A cart's control box is closed by its hinged seat, whose frame of 30 mm square tube comes down level with the box's top rim. This part carries the foam that seals the lid against splashes and dust. The box measures 216 x 794 mm inside, with 3 mm corner radii at the rear; its walls are 3 mm sheet and its front a 6 mm plate, all mild steel. The foam is 5 mm thick and seals when squeezed to 3.5 mm. A plate of control gear, 150 x 754 mm, goes in and out from above in one piece. Twenty boxes are built a year.

The foam needs a flat, unbroken ledge 3.5 mm below the rim, so that the closed frame squeezes it by 30%. Four strips would leave butt joints under the seal, so the ledge is one closed frame, laser-cut from 3 mm S235 and welded inside the box.

Its outside is 215 x 793 mm, 0.5 mm clear of the box on every side, with the rear corners rounded to 3 mm. A folded and welded box can easily be 0.5 mm out, so a frame of the full 216 x 794 mm, which has no play, might not go in. The frame is 9.5 mm wide. That leaves an opening of 196 x 774 mm, through which the gear plate passes with 10 mm to spare at each end; a 20 mm ledge would leave none. The lid's 30 mm tubes still cover the full width of the foam.

At 3 mm it matches the box walls it is welded to. It is stitched from below, because a bead on top would lift the foam, and the joint along the walls is then closed with paintable seam sealer, or water could run down outside the foam into the box. The foam is glued on after painting.

The model, in CadQuery:

```python
"""Seal flange. Z = 0 is its underside, 6.5 mm below the box's rim; X = 0 is the outer face of the box's rear wall."""

import cadquery as cq

SHEET = 3
PLATE = 6
BEND_R = 3
BOX_FRONT = -640
BOX_BACK = -415
SEAT_W = 800
SEAL_W = 10  # from the box's wall to the opening
FRAME_PLAY = 0.5  # on every side, to enter the welded box

BOX_L = BOX_BACK - BOX_FRONT - PLATE
t = SHEET

half = SEAT_W / 2 - SHEET
plane = cq.Workplane("XY", origin=(-(BOX_L + SHEET) / 2, 0, 0))

opening = (
    plane.rect(BOX_L - SHEET - 2 * SEAL_W, 2 * (half - SEAL_W))
    .extrude(t)
    .edges("|Z")
    .fillet(BEND_R)
)

result = (
    plane.rect(BOX_L - SHEET - 2 * FRAME_PLAY, 2 * (half - FRAME_PLAY))
    .extrude(t)
    .edges("|Z and >X")
    .fillet(BEND_R)
    .cut(opening)
)
```
